- Central upright of a lamp column. It carries a handle ring and leads four sensor cables down out of UV-C light.
- Datum: the underside of the foot flange, z = 0. The flange is 6 mm 304 with a 50.4 mm hole, and lies flat on a deck.
- The ring's hub has a 50.6 mm bore, is 70 mm long and has its middle at z = 353. A 6 mm cross hole runs through it at z = 376, along 0°.
- Cables enter through 10 mm holes in the hub at z = 350.5, at 67.5° and every 90° from there. Their plugs measure 9.3 mm across corners.
- A top disc has its underside at z = 1,009, carried by aluminium reflectors that grow about 1 mm when warm. A plug under it will be turned to suit the mast.
- Load: 56 N m at the hub, 70 N m at the flange.
- 300 a year.

Flange and hub ask for 50 mm outside diameter, and the cables ask for a hollow. Standard 304 tube with a 2 mm wall gives both and welds to the flange. At the foot, 70 N m on 3.48 cm³ is 20 MPa. At the hub the four cable holes leave about 2.4 cm³, so 56 N m gives 24 MPa.

The tube is sawn to 1,005 mm. It starts 2 mm above the flange's underside, so nothing stands proud against the deck. It ends 2 mm below the top disc, which therefore rests on its reflectors alone and is free to rise with them.

Cable holes are 12 mm against the hub's 10. If the hub sits slightly off, the mast's edge still stays out of the plug's way. A 6 mm hole through both walls takes a pin that holds the hub's height and angle.

The part in build123d (millimetres):

```python
"""Mast. Its lower end is z = 0, 2 mm above the flange's underside. NECK_Z (that underside), RING_Z and DISC_Z are heights above the floor."""

from build123d import *

OUTWARD = Rot(0, 90, 0)
SIDES = 8
STEP = 360 / SIDES
NECK_Z = 582
DISC_Z = 1591
MAST_D, MAST_WALL, MAST_SHORT = 50, 2, 2
MAST_Z = NECK_Z + MAST_SHORT
MAST_L = DISC_Z - MAST_SHORT - MAST_Z
RING_Z = 935
RING_TUBE = 18
SPOKE_WALL = 1.5
HUB_PIN_Z = 23
HUB_PIN_D = 6
LEAD_HOLE, MAST_LEAD_HOLE = 10, 12  # deburred on both sides; a sheathed lead passes with its plug, which is 9.3 across corners
LEAD_DROP = RING_TUBE / 2 - SPOKE_WALL - LEAD_HOLE / 2  # the hub's hole is flush with the spoke's floor, so the plug meets no ledge


def turn(angle):
    return Rot(0, 0, angle)


SPOKES = [turn(STEP / 2 + STEP * k) for k in range(SIDES)]
DETECTOR_SPOKES = SPOKES[1::2]

with BuildPart() as mast:
    with BuildSketch():
        Circle(MAST_D / 2)
        Circle(MAST_D / 2 - MAST_WALL, mode=Mode.SUBTRACT)
    extrude(amount=MAST_L)
    with Locations(*[s * Pos(MAST_D / 2, 0, RING_Z - LEAD_DROP - MAST_Z) * OUTWARD for s in DETECTOR_SPOKES]):
        Hole(MAST_LEAD_HOLE / 2, 3 * MAST_WALL)
    with Locations(Pos(0, 0, RING_Z + HUB_PIN_Z - MAST_Z) * OUTWARD):
        Hole(HUB_PIN_D / 2)

result = mast.part
```
